This lever locks a rack rail to a post by catching the flange's edge. Datum: x rearward from the flange's back, y outward from the rail's stop face, on which the lever rests, z from mid-height. The flange is 1.5 to 3 mm thick, its edge at y 0.05 to 1.05, and it is solid between z 4.8 and 11.1 on both sides. The pivot, 2.8 mm thick, lies at x 20, y 3.9, between supports 16 mm apart. A return spring, 4.4 mm in diameter, pulls with 23 N toward x 18, y 8.8. Behind x 30 a surface at y 1.3 limits the opening swing. An enclosure may come to y −2.7 and mustn't touch the resting lever. Pushing in closes the latch, and a finger opens it with 20 N at most. It holds 100 N. 80,000 a year, indoors.

Pushing in must open the latch and pulling must not, so each of two claws has a ramp in front and a square catch behind. The claws stand 8.5 to 10 mm from mid-height, on solid flange. The catch lies about 3.7 mm from the flange's back.

The lever is 1.5 mm DC01, stamped with claws and lugs bent up, and case hardened because the ramps rub on the flange. Reliefs of 1.5 mm beside the bends keep them from tearing.

The head leans inboard by 5 degrees. Flat, its ramps would begin only 0.05 mm clear of the nearest flange edge; leaning, they have 1 mm.

The tail's last 7 mm rise inboard by 9 degrees. That gives a swing of 10 degrees, which lifts the claws by 4.3 mm against 3 mm of overlap. A straight tail would land too early.

The spring hooks on a 1.5 mm bar across a 4.8 mm slot, and the finger needs about 10 N at first.

CAD program (CadQuery, mm):

```python
"""Latch lever.

Here y counts from the sheet's inner face, 1.5 mm inboard of the stop face on which the lever rests, so the pivot lies at y 5.4.
"""

from math import cos, radians, sin, tan
import cadquery as cq

T = 1.5
PLAY = 0.2
WALL_END = 17
LEVER_R, LEVER_CORNER = 0.75, 0.5
NOSE, LEVER_HEAD_END, LEVER_HEAD_H, LEVER_H = -7.6, 5.5, 20, 15.5
KINK_X, KINK = 3.4, 5  # the head leans toward the enclosure, so the post's edge always meets the ramps
TAIL_X, TAIL_END, TAIL_H, TAIL_END_H, TAIL_RISE = 26, 33, 13.6, 11, 9
SLOT_START, SLOT_END, SLOT_H, BAR_X = 5.5, 21.7, 4.8, 8.5  # the spring hooks on a bar across the slot
CRESCENT, CRESCENT_W = [(-0.6, -4.5), (0.4, 0), (-0.6, 4.5)], 1.6
RELIEF = 1.5  # notches beside the claws and lugs
THROAT, CLAW_H, CLAW_TIP = -3.5, 5.2, 0.8  # one square catch, for a flange of up to 3 and its paint
CLAW = [(NOSE, 0), (THROAT, 0), (THROAT, CLAW_H), (THROAT - CLAW_TIP, CLAW_H), (NOSE, T)]
LUG_START, LUG_R = 15, 3.1
CLAW_ROOT, LUG_ROOT = (h / 2 - T - LEVER_R for h in (LEVER_HEAD_H, LEVER_H))  # where the bends begin
PIVOT_X, PIVOT_Y = 20, 5.6
PIVOT_HOLE = 3


def both_sides(half):
    """An outline from its upper half."""
    return half + [(x, -z) for x, z in reversed(half)]


def face_at(y, x=0):
    """A workplane in x and z, whose normal points toward the enclosure."""
    return cq.Workplane("XZ", origin=(x, y, 0))


def bent_sheet():
    """The sheet with its bent tail, before its outline is cut."""
    rise = radians(TAIL_RISE)
    miter = T / 2 * tan(rise / 2)
    end_y = T / 2 - (TAIL_END - TAIL_X) * tan(rise)
    dx, dy = T / 2 * sin(rise), T / 2 * cos(rise)
    return (
        cq.Workplane("XY", origin=(0, 0, -LEVER_HEAD_H / 2))
        .polyline([(NOSE, 0), (TAIL_X - miter, 0), (TAIL_END - dx, end_y - dy),
                   (TAIL_END + dx, end_y + dy), (TAIL_X + miter, T), (NOSE, T)])
        .close()
        .extrude(LEVER_HEAD_H)
        .edges(cq.selectors.NearestToPointSelector((TAIL_X - miter, 0, 0))).fillet(LEVER_R)
        .edges(cq.selectors.NearestToPointSelector((TAIL_X + miter, T, 0))).fillet(LEVER_R + T)
    )


def lever_face():
    """The lever's face, with a relief beside each claw and lug."""
    throat, lug_start, lug_end = THROAT + RELIEF, LUG_START - RELIEF, PIVOT_X + LUG_R + RELIEF
    half = [(NOSE, CLAW_ROOT), (throat, CLAW_ROOT), (throat, LEVER_HEAD_H / 2), (LEVER_HEAD_END, LEVER_HEAD_H / 2), (BAR_X, LEVER_H / 2),
            (lug_start, LEVER_H / 2), (lug_start, LUG_ROOT), (lug_end, LUG_ROOT), (lug_end, TAIL_H / 2), (TAIL_END, TAIL_END_H / 2)]
    face = (
        face_at(T).polyline(both_sides(half)).close().extrude(2 * T)
        .edges("|Y and (not <X)").fillet(LEVER_CORNER)
    )
    for start, end in (SLOT_START, BAR_X), (BAR_X + T, SLOT_END):
        slot = cq.Sketch().rect(end - start, SLOT_H).vertices().fillet(LEVER_CORNER)
        face = face.cut(face_at(T, (start + end) / 2).placeSketch(slot).extrude(2 * T))
    crescent = (
        face_at(T).moveTo(*CRESCENT[0]).threePointArc(*CRESCENT[1:]).wire()
        .offset2D(CRESCENT_W / 2).extrude(2 * T)
    )
    return face.cut(crescent)


def lug_side():
    """The lugs' shape from the side."""
    x, y = PIVOT_X, PIVOT_Y - PLAY
    middle, end = ((x + LUG_R * cos(radians(a)), y + LUG_R * sin(radians(a))) for a in (75, 150))
    return (
        cq.Workplane("XY")
        .moveTo(LUG_START, 2 * T)
        .lineTo(LUG_START, 0)
        .lineTo(x + LUG_R, 0)
        .lineTo(x + LUG_R, y)
        .threePointArc(middle, end)
        .close()
        .moveTo(x, y).circle(PIVOT_HOLE / 2)
        .extrude(LEVER_H, both=True)
    )


def bent_walls(height, root):
    """Two walls along the lever, each with its bend."""
    def bar(y, width, radius):
        return (
            cq.Workplane("YZ", origin=(NOSE, y + WALL_END / 2, 0))
            .rect(WALL_END, width).extrude(TAIL_END - NOSE)
            .edges("|X and <Y").fillet(radius)
        )

    gap = cq.Workplane("YZ", origin=(NOSE, 0, 0)).rect(3 * WALL_END, 2 * root).extrude(TAIL_END - NOSE)
    return bar(0, height, LEVER_R + T).cut(bar(T, height - 2 * T, LEVER_R)).cut(gap)


lever = bent_sheet().intersect(lever_face())

# two claws, then two lugs
claw_side = cq.Workplane("XY").polyline(CLAW).close().extrude(LEVER_HEAD_H, both=True)
lever = lever.union(bent_walls(LEVER_HEAD_H, CLAW_ROOT).intersect(claw_side))
lever = lever.union(bent_walls(LEVER_H, LUG_ROOT).intersect(lug_side()))

# the head turns about the kink, and a bend fills the gap
head_space = cq.Workplane("YZ", origin=(KINK_X, 0, 0)).rect(4 * WALL_END, 2 * LEVER_HEAD_H).extrude(2 * NOSE)
head = lever.intersect(head_space).rotate((KINK_X, -LEVER_R, 0), (KINK_X, -LEVER_R, 1), KINK)
bend = (
    cq.Workplane("YZ", origin=(KINK_X, -LEVER_R, 0))
    .moveTo(LEVER_R + T / 2, 0)
    .rect(T, LEVER_HEAD_H)
    .revolve(KINK, (0, 0, 0), (0, 1, 0))
)

result = lever.cut(head_space).union(bend).union(head)
```
